Two of these parts hold up the shelf from which a turntable's gearmotor hangs. The motor drives the table by a toothed belt.

Origin: on the base plate's top, under the motor's axis. The belt pulls along x. All in mm.

- Base plate: 12.7 thick; at each of y ±31 it has two holes for M4 screws from below, at x ±12.
- Shelf: underside at height 71.3, 44 along x and 76 along y. It has M4 slots over the same four points, and slides 2 either way to tension the belt.
- Motor: 42 square and 69 long, hanging between the two parts.
- Belt: its middle at height 89.2.

The motor's clutch slips at 1.2 N m at most, on a pulley of 14.3 pitch radius: 1.2 / 0.0143 = 84 N of belt pull, without preload. The place is dry, under a cover, at 15 to 30 °C. With 50 machines a year, that is 100 parts.

The shelf's height leaves 2.3 mm under the 69 mm motor, so the pillar is exactly 71.3 high. It is a plain block milled from 9.53 aluminium plate, tumbled and anodised.

I set its wide side, 38.1, along the belt's pull. The pull tips the pair with 84 x 0.0892 = 7.5 N m, or 3.75 N m each. About the edge of the foot, the farther screw has a lever of 12 + 19 = 31 mm, so it bears about 3.75 / 0.031 = 121 N. Bending at the foot is 3,750 x 6 / (9.53 x 38.1²) = 1.6 MPa, and about 1.8 across the threads.

Its thickness lies toward the motor. With the pillar's middle at y 31, its inner face is at 26.2, which leaves 5.2 to the motor.

Both ends have the same two M4 threads, 10 deep and 24 apart. The pillar can therefore be fitted either way up, and on either side.

CAD program (FreeCAD, mm):

```python
"""Motor pillar."""

from math import radians, tan

import FreeCAD as App
import Part
from FreeCAD import Vector

UP = Vector(0, 0, 1)
DOWN = Vector(0, 0, -1)
SIDES = (-1, 1)
PLATE_10 = 9.53
PLATE_13 = 12.7
PITCH = {3: 0.5, 4: 0.7, 5: 0.8, 8: 1, 10: 1.5}  # M8 is fine
FOOT_H = 14
BED = FOOT_H + PLATE_13
SHELF_Z = 98
PILLAR_W = 38.1
PILLAR_SCREW_PITCH = 24


def tapped(shape, m, depth, mouths, out=UP):
    """Blind threads; the tap drill goes three pitches deeper."""
    d = m - PITCH[m]
    drill_depth = depth + 3 * PITCH[m]
    for mouth in mouths:
        drill = Part.makeCylinder(d / 2, drill_depth, mouth, -out)
        point = Part.makeCone(d / 2, 0, d / 2 / tan(radians(59)), mouth - out * drill_depth, -out)
        thread = Part.makeCylinder(m / 2, depth, mouth, -out)
        shape = shape.cut(drill).cut(point).cut(thread)
    return shape


# Origin: the middle of its foot
height = SHELF_Z - BED
pillar = Part.makeBox(PILLAR_W, PLATE_10, height, Vector(-PILLAR_W / 2, -PLATE_10 / 2, 0))
for z, out in ((0, DOWN), (height, UP)):
    pillar = tapped(pillar, 4, 10, [Vector(s * PILLAR_SCREW_PITCH / 2, 0, z) for s in SIDES], out)

result = pillar.removeSplitter()
Part.show(result)
```
